- Carries the free end of a ball screw, which grows by up to 0.2 mm as it warms.
- Datum: screw axis, and the bed's end, with x measured inward.
- Bearing: 32 outside, 9 wide, fixed to the screw between x 14 and 23. It must be able to slide axially.
- Bed: flat pad 33 below the axis, with M6 threads at x 18, y ±28.5, and two 6 mm dowels, 10 proud, at x 18, y ±15.
- A moving stage passes 27 above the axis. A stop block begins at x 28.
- Load: radial only, from the screw's 1.35 kg and slight misalignment.
- Oil and chips; 400 a year.

Since the screw must be free to grow, the 32 H7 bore runs right through with no shoulder. At 16 mm thick, the support leaves 3 and 4 mm beside the 9 mm bearing, far more than the 0.2 mm of growth.

The load is small, so a plain shape milled from C45 flat bar is enough, and at this volume it needs no pattern. The walls are 4 mm above the bearing and 6 mm beside it. The top stays 7 mm below the stage.

The foot is 72 wide and 10 thick, to reach the screws outside the upright. One dowel enters a round hole and fixes the position. The other enters a slot 7 mm long, so an error in the pins' spacing can't jam the part. Chamfers at the bore's edges lead the bearing in. The part is blackened against rust.

The part in CadQuery (millimetres):

```python
"""End support. The origin lies on the screw's axis in the middle of the support's thickness, 18 inward from the bed's end; x points inward, z up."""

import math
import cadquery as cq

M6 = 6
CLEARANCE = {M6: 6.6}
DRILL_POINT = 118
DOWEL_DRILL = 5.8
DOWEL_SLIP = 6.02  # reamed F7 in the piece that comes off the pin
DOWEL_DEEP = 12
DOWEL_SLOT = 7  # length of the slot, as wide as the slip hole, in which a pin locates one way only
LEAD_IN = 0.5
MOUTH = 0.3  # the smaller lead-in, of the dowel hole and slot
PAD_Z = 17
AXIS_Z = 50
CENTRE_H = AXIS_Z - PAD_Z
BEARING_D = 32
SUPPORT_T, SUPPORT_W, SUPPORT_TOP = 16, 44, 20
SUPPORT_FOOT_W, SUPPORT_FOOT_T, SUPPORT_HOLES = 72, 10, 57
SUPPORT_DOWELS = [(0, -15), (0, 15)]  # the first in a hole, the second in a slot


def point_length(d):
    return d / 2 / math.tan(math.radians(DRILL_POINT / 2))


def drilled_hole(d, deep):
    """What a drill takes away, upward from the origin: its size to the depth, then its point."""
    return (
        cq.Workplane("XZ")
        .polyline([(0, 0), (d / 2, 0), (d / 2, deep), (0, deep + point_length(d))])
        .close()
        .revolve(360, (0, 0), (0, 1))
    )


def dowel_hole():
    reamed = (
        cq.Workplane("XZ")
        .polyline([
            (0, 0),
            (DOWEL_SLIP / 2 + MOUTH, 0),
            (DOWEL_SLIP / 2, MOUTH),
            (DOWEL_SLIP / 2, DOWEL_DEEP),
            (0, DOWEL_DEEP),
        ])
        .close()
        .revolve(360, (0, 0), (0, 1))
    )
    return reamed.union(drilled_hole(DOWEL_DRILL, DOWEL_DEEP + 1))


def dowel_slot():
    """The slip hole, milled out to a slot along y."""
    slot = cq.Workplane("XY").slot2D(DOWEL_SLOT, DOWEL_SLIP, 90).extrude(DOWEL_DEEP)
    mouth = (
        cq.Workplane("XY")
        .slot2D(DOWEL_SLOT + 2 * MOUTH, DOWEL_SLIP + 2 * MOUTH, 90)
        .extrude(MOUTH, taper=45)
    )
    return slot.union(mouth).union(drilled_hole(DOWEL_DRILL, DOWEL_DEEP + 1))


locators = dowel_hole(), dowel_slot()
underside = cq.Workplane("XY", origin=(0, 0, -CENTRE_H))

support = (
    underside.box(SUPPORT_T, SUPPORT_W, CENTRE_H + SUPPORT_TOP, centered=(True, True, False))
    .union(underside.box(SUPPORT_T, SUPPORT_FOOT_W, SUPPORT_FOOT_T, centered=(True, True, False)))
    # H7 right through: the bearing floats as the screw warms
    .cut(cq.Workplane("YZ").circle(BEARING_D / 2).extrude(SUPPORT_T / 2, both=True))
    .edges("%CIRCLE")
    .chamfer(LEAD_IN)
    .cut(underside.rarray(1, SUPPORT_HOLES, 1, 2).circle(CLEARANCE[M6] / 2).extrude(SUPPORT_FOOT_T))
)
for (x, y), locator in zip(SUPPORT_DOWELS, locators):
    support = support.cut(locator.translate((x, y, -CENTRE_H)))

result = support
```
